- Covers the top of a humanoid robot's trunk, from the shoulders up to the neck.
- Datum: the waist's flange; z up, y backward, x across.
- Chest and back shells end below it along a line that dips from z = 354 at the sides to 333 in the middle. There the shells are 292 mm wide between the arm openings, and about 220 deep.
- Neck plate: top face at z = 376, M3 threads at x = ±50, y = 30.
- The neck's parts turn inside it and sweep a radius of 38 mm. At z = 461 the head's bracket sweeps 41, when the head looks 40° up and is turned aside. The cover is lowered over them before the head's shell goes on.
- The head's shell has an opening 99 mm wide round the neck.
- Two lifting eyes, 36 mm across, stand out backward from the frame's rear plate, whose face is at y = 50, at x = ±88, z = 356. A hoist's hooks must reach them from behind and above.
- 40 a year.

It must pass down over the neck, so it is one closed piece, drawn in from the shoulders to a tube of 90 mm outside. With a 2.5 mm wall the bore is 85, 4 mm clear of the neck's turning parts and 1.5 mm clear of the head's bracket at the top edge, and the tube still fits the head's 99 mm opening.

The lower edge follows the shells' dipping line.

Behind the shoulders two wells, 44 mm wide, are open to the back and the top, so a hook reaches each 36 mm eye. They have walls of their own, which keep the trunk closed round them. Only in front, below z = 367, the wall is cut away for the eye's foot; there the frame's plate closes the trunk, but for a slit of 2 mm at most.

Two 10 mm posts stand on the neck plate. The screws go in from above through 6.4 mm bores and hold on 3 mm of nylon, out of sight under the head.

Free curves, wells and posts in one shell would need a costly mould. At 40 a year I have it sintered in PA12 and painted.

The model, in CadQuery:

```python
"""Collar."""

import math
import cadquery as cq

WALL = 2.5  # printed covers
SEAM = 0.5  # gap between covers


def pairs(*points):
    """Each point and its mirror image in x."""
    return [(s * x, y) for x, y in points for s in (-1, 1)]


TRUNK = [(-6, 131, -117, 92, 74, -109, 107, -60), (60, 137, -120, 98, 77, -111, 111, -62), (130, 140, -123, 104, 80, -113, 113, -63),
         (190, 143, -126, 108, 88, -113, 118, -63), (235, 152, -128, 110, 108, -107, 136, -62), (270, 161, -128, 110, 129, -97, 152, -56),
         (305, 165, -126, 107, 138, -89, 159, -50), (333, 165, -119, 102, 138, -81, 159, -46), (358, 162, -101, 92, 134, -67, 155, -38),
         (367, 158, -84, 87, 129, -61, 151, -34), (378, 149, -56, 80, 118, -53, 141, -29), (392, 112, -47, 68, 84, -43, 104, -23), (404, 77, -45, 57, 56, -36, 71, -19),
         (416, 54, -45, 49, 38, -33, 50, -18), (432, 45, -45, 45, 32, -32, 42, -17), (461, 45, -45, 45, 32, -32, 42, -17)]
ARMHOLE_X = (146, 151)
NECKLINE = [(-170, 359), (-52, 333), (52, 333), (170, 359)]
NECKLINE_RADIUS = 60
FRAME_Y = (45, 50)
NECK_PLATE_Z = (368, 376)
COLLAR_POSTS = pairs((50, 30))
EYES = pairs((88, 356))
EYE_WELL = (44, 334)  # width, bottom


def evened(rows, count):
    """Rows at even steps, on curves that pass through the given ones and never overshoot them."""
    steps = [math.hypot(b[0] - a[0], max(abs(v - u) for u, v in zip(a[1:], b[1:]))) for a, b in zip(rows, rows[1:])]
    rates = [[(v - u) / h for u, v in zip(a, b)] for a, b, h in zip(rows, rows[1:], steps)]
    slopes = [rates[0], *([2 * p * q / (p + q) if p * q > 0 else 0 for p, q in zip(a, b)] for a, b in zip(rates, rates[1:])), rates[-1]]
    out = []
    for i in range(count):
        s, k = i * sum(steps) / (count - 1), 0
        while k < len(steps) - 1 and s > steps[k]:
            s, k = s - steps[k], k + 1
        t, h = s / steps[k], steps[k]
        out.append([(1 + 2 * t) * (1 - t) ** 2 * a + t * (1 - t) ** 2 * h * p + t * t * (3 - 2 * t) * b + t * t * (t - 1) * h * q
                    for a, b, p, q in zip(rows[k], rows[k + 1], slopes[k], slopes[k + 1])])
    return out


def trunk_section(z, half, front, back, crease_x, crease_y, flank_x, flank_y):
    side = [(crease_x, crease_y), (flank_x, flank_y), (half, 0), (0.95 * half, 0.42 * back), (0.76 * half, 0.76 * back), (0.41 * half, 0.95 * back)]
    breast = [(-crease_x, crease_y), (-0.55 * crease_x, front + 0.24 * (crease_y - front)), (0, front)]
    curves = [*side, (0, back), *[(-x, y) for x, y in reversed(side)]], [*breast, *[(-x, y) for x, y in reversed(breast[:2])]]
    return cq.Wire.assembleEdges(
        [cq.Edge.makeSpline([cq.Vector(x, y, z) for x, y in curve], parameters=list(range(len(curve)))) for curve in curves])


def trunk_body(less=0):
    """The trunk from the waist to the top of the neck; with less, the room inside."""
    rows = [(z - less * (z > 340 or z < 0) + 2 * less * (z > 460), half - less, front + less, back - less, cx - 0.6 * less, cy + less, fx - less, fy + 0.4 * less)
            for z, half, front, back, cx, cy, fx, fy in TRUNK]
    return cq.Solid.makeLoft([trunk_section(*row) for row in evened(rows, 34)])


def wells(more, y, top=440):
    """The room around the lifting eyes, from y to behind the back."""
    bottom = EYE_WELL[1] - more
    return (
        cq.Workplane("XZ", origin=(0, 130, 0))
        .pushPoints([(x, (bottom + top) / 2) for x, _ in EYES])
        .rect(EYE_WELL[0] + 2 * more, top - bottom)
        .extrude(130 - y)
        .edges("|Y").edges("<Z").fillet(8 + more)
    )


outside, middle, inside = trunk_body(), trunk_body(WALL / 2), trunk_body(WALL)


def trunk_skin():
    # Each lifting eye stands in a well that is open to the back and the top
    y = FRAME_Y[1] + SEAM
    skin = (
        cq.Workplane(obj=outside)
        .cut(inside)
        .union(wells(WALL, y).intersect(middle))
        .cut(wells(0, y + 2))
        .cut(wells(0, y, EYES[0][1] + 11))
        .intersect(cq.Workplane(origin=(0, 0, -20)).box(2 * ARMHOLE_X[0], 400, 520, centered=(True, True, False)))
    )
    # The armholes' rims end half a wall thick
    for side in (-1, 1):
        plane = cq.Face.makePlane(2000, 2000, cq.Vector(side * ARMHOLE_X[0], 0, 0), cq.Vector(1, 0, 0))
        opening = plane.intersect(middle).Faces()[0].moved(cq.Location(cq.Vector(side, 0, 0)))
        skin = skin.cut(cq.Solid.extrudeLinear(opening, cq.Vector(-side * (WALL + 1), 0, 0)))
    return skin


below_neckline = (
    cq.Workplane("XZ", origin=(0, 200, 0))
    .polyline([*NECKLINE, (170, -20), (-170, -20)])
    .close()
    .extrude(400)
    .edges(cq.selectors.BoxSelector((-60, -1, 330), (60, 1, 336)))
    .fillet(NECKLINE_RADIUS)
)

# Posts that stand on the frame and run into the shell's wall
posts = (
    cq.Workplane(origin=(0, 0, NECK_PLATE_Z[1]))
    .pushPoints(COLLAR_POSTS)
    .circle(10 / 2)
    .extrude(90)
    .intersect(middle)
)

screws = cq.Workplane(origin=(0, 0, NECK_PLATE_Z[1])).pushPoints(COLLAR_POSTS).circle(3.4 / 2).extrude(3)
heads = cq.Workplane(origin=(0, 0, NECK_PLATE_Z[1] + 3)).pushPoints(COLLAR_POSTS).circle(6.4 / 2).extrude(50 - 3)

collar = trunk_skin().cut(below_neckline).union(posts).cut(screws).cut(heads)

result = collar
```
